Please design the cushion that receives the cap of a drop-out fuse as it is swung shut from the ground.

The cap ends in a hexagon 27 mm across flats and 14.5 mm long, which may stand at any angle. Take the closed cap's axis and the hexagon's front end as datum; the cap arrives from above. The cushion sits on a steel shelf 50 mm below the axis, 40 mm wide at the front. A steel clamp holds it down: its foot, 14 mm wide, bears 44 mm below the axis, and an M5 stud, fixed in the foot and standing 18.5 mm out below it, runs through the shelf 8.7 mm behind the datum. The clamp's upright leg stands 15.7 mm behind the datum, up to 18 mm below the axis. Hooks 62 mm apart limit the width.

The stick can press the cap down with about 190 N, but a metal stop ends its travel 2 mm past the closed place. Sun, rain and dust, -30 to +70 °C. Yearly need: 3,000.

EPDM stands sun, rain and the temperature range, and it yields over the 2 mm before the metal stop takes over.

The saddle has a radius of 16.1 mm, and the hexagon's corners turn on 15.6 mm, so the cap fits at any angle. The saddle's lowest point lies 15.6 mm below the axis, level with that corner circle. Above the axis the mouth widens to about 38 mm and guides the cap in. The block is 16 mm thick, enough to cover the whole hexagon.

A 24 × 22 mm window runs through the block. It lets the clamp's foot in with its stud, together 20 mm high, to press on a 6 mm floor, and leaves a 6.4 mm bridge that can give under the cap. The block is 40 mm wide at the shelf and 46 mm higher up.

Saddle and window run straight through, so the injection mould opens along the cap's axis. Only the 5.5 mm stud hole needs a slide.

The model, in build123d:

```python
"""Buffer.

Z = 0 is the closed cap's axis. X points backward, and X = 0 lies 37.3 mm in front of the hexagon's front end.
"""

from math import sqrt
from build123d import *

DOWN = (Align.CENTER, Align.CENTER, Align.MAX)
GUIDE_W, GUIDE_T = 40, 4
SHELF_Z = -52
SHELF_TOP = SHELF_Z + GUIDE_T / 2
BUFFER_X, BUFFER_W, BUFFER_TOP, BUFFER_STUD_X = (37, 53), 46, 13, 46
SADDLE_PLAY, WINDOW, WINDOW_Z = 0.5, (24, 22), -44
CAP_D = 26.5
CAP_FLATS = 27


def mirrored(half):
    return half + [(-x, y) for x, y in reversed(half)]


seat = CAP_FLATS / sqrt(3) + SADDLE_PLAY  # takes the cap's hexagon at any angle
with BuildPart() as buffer:
    with BuildSketch(Plane.YZ.offset(BUFFER_X[0])) as saddle:
        Polygon(*mirrored([(GUIDE_W / 2, SHELF_TOP), (BUFFER_W / 2, -CAP_D), (BUFFER_W / 2, BUFFER_TOP)]), align=None)
        with Locations((0, SADDLE_PLAY)):
            Circle(seat, mode=Mode.SUBTRACT)
        Polygon(*mirrored([(seat, SADDLE_PLAY), (seat + 3, BUFFER_TOP)]), align=None, mode=Mode.SUBTRACT)
        fillet(saddle.vertices().group_by(Axis.Y)[-1], 1.5)
        with Locations((0, WINDOW_Z)):  # the steel clamp's foot presses on the window's floor
            RectangleRounded(*WINDOW, 4, align=(Align.CENTER, Align.MIN), mode=Mode.SUBTRACT)
    extrude(amount=BUFFER_X[1] - BUFFER_X[0])
    with Locations((BUFFER_STUD_X, 0, WINDOW_Z)):
        Cylinder(2.75, WINDOW_Z - SHELF_TOP, align=DOWN, mode=Mode.SUBTRACT)

result = buffer.part
```
